We need 600 air intake grilles a year for a bench-top chiller. Users pull the grille off monthly to rinse the dust screen behind it, then push it back without tools.

Datum: case front face, centreline, top of the base's floor.
- The case is 200 wide with vertical corners of radius 8. Its lower edge is at z −2.5, the fascia above starts at z 303, and the side strips start 15 behind the front. At its foot the left strip has a notch, 26 high and 11.5 from front to back, where a fingertip hooks behind the grille's edge to pull it off.
- Four pot magnets, 12 across and 8 N each, are packed out to meet the grille's back at x ±82, z 10.5 and 297.
- Two 4 mm pins, welded on afterwards at x ±60, z 2, rest on the base and carry the weight.
- The screen clings by its own magnet strip and is clear over 162 x 270, centred at z 155.

About 250 m³/h passes. No hole may admit a 12 mm finger.

Magnets hold both the grille and its screen, so the sheet must be ferritic: 1 mm DC01 steel, turret-punched, folded and coated in black powder after the pins are welded on.

The 660 round holes of 7 mm stop a 12 mm finger. They are staggered at 8.25 mm across and 9.1 mm down, which leaves the field 51% open. Together they give 254 cm², or 2.7 m/s at 250 m³/h before the screen's edge covers the outer ones. The narrowest web is 2.1 mm, twice the sheet's thickness, so it survives punching.

The outer columns end 1.9 mm short of the corner bends; a hole running into a bend would pull oval. Solid bands remain at the top for the upper magnets and at the foot for the pins.

The sides wrap back 14.5 mm round the 8 mm corners. That leaves a 0.5 mm seam to the side strips, and the same under the fascia.

The model, in build123d:

```python
"""Grille. Here z = 0 is the surface that the chiller stands on, 11.5 below the top of the base's floor."""

import math
from build123d import *

WIDTH = 200
SKIN = 1
FOOT_H = 10
HALF, BOTTOM = WIDTH / 2, FOOT_H - SKIN
FRONT_R = 8
SEAM = 0.5
FASCIA_Z, WRAP = 314.5, 15  # the grille ends under the fascia and wraps this far back
VENT_D, VENT_PITCH, VENT_COUNT = 7, (8.25, 9.1), (22, 30)
VENT_TOP = 298.5
UP = (0, 0, 1)
FRONT = (0, -1, 0)


def at(point, axis=UP, x_dir=None):
    return Plane(origin=point, x_dir=x_dir, z_dir=axis).location


def route(corners, radius):
    """Straights through the corners with an arc at each; one radius, or one for each corner."""
    p = [Vector(c) for c in corners]
    edges, last = [], p[0]
    for a, b, c, r in zip(p, p[1:], p[2:], radius if isinstance(radius, list) else [radius] * len(p)):
        u, v = (b - a).normalized(), (c - b).normalized()
        back = r * math.tan(math.radians(u.get_angle(v)) / 2)
        if (b - u * back - last).length > 0.001:
            edges.append(Edge.make_line(last, b - u * back))
        last = b + v * back
        if r:
            edges.append(Edge.make_tangent_arc(b - u * back, u, last))
    return Wire(edges + [Edge.make_line(last, p[-1])])


def folded(plane, corners, t, start, end, radius=None):
    """Sheet of thickness t folded inside these corners, which run anticlockwise, and drawn along the plane's normal."""
    with BuildPart() as part:
        with BuildSketch(plane.offset(start)):
            with BuildLine():
                add(route(corners, radius or 2 * t))
                offset(amount=t, side=Side.LEFT)
            make_face()
        extrude(amount=end - start, dir=plane.z_dir)
    return part.part


def holes(places, d, depth=4):
    with Locations(*places):
        Cylinder(d / 2, 2 * depth, mode=Mode.SUBTRACT)


(across, down), (columns, rows) = VENT_PITCH, VENT_COUNT
with BuildPart() as part:
    add(folded(Plane.XY, [(-HALF, WRAP - SEAM), (-HALF, 0), (HALF, 0), (HALF, WRAP - SEAM)], SKIN, BOTTOM, FASCIA_Z - SEAM, FRONT_R))
    holes([at(((i - (columns - 1) / 2) * across, 0, VENT_TOP - (j + i % 2 / 2) * down), FRONT) for i in range(columns) for j in range(rows)], VENT_D)

result = part.part
```
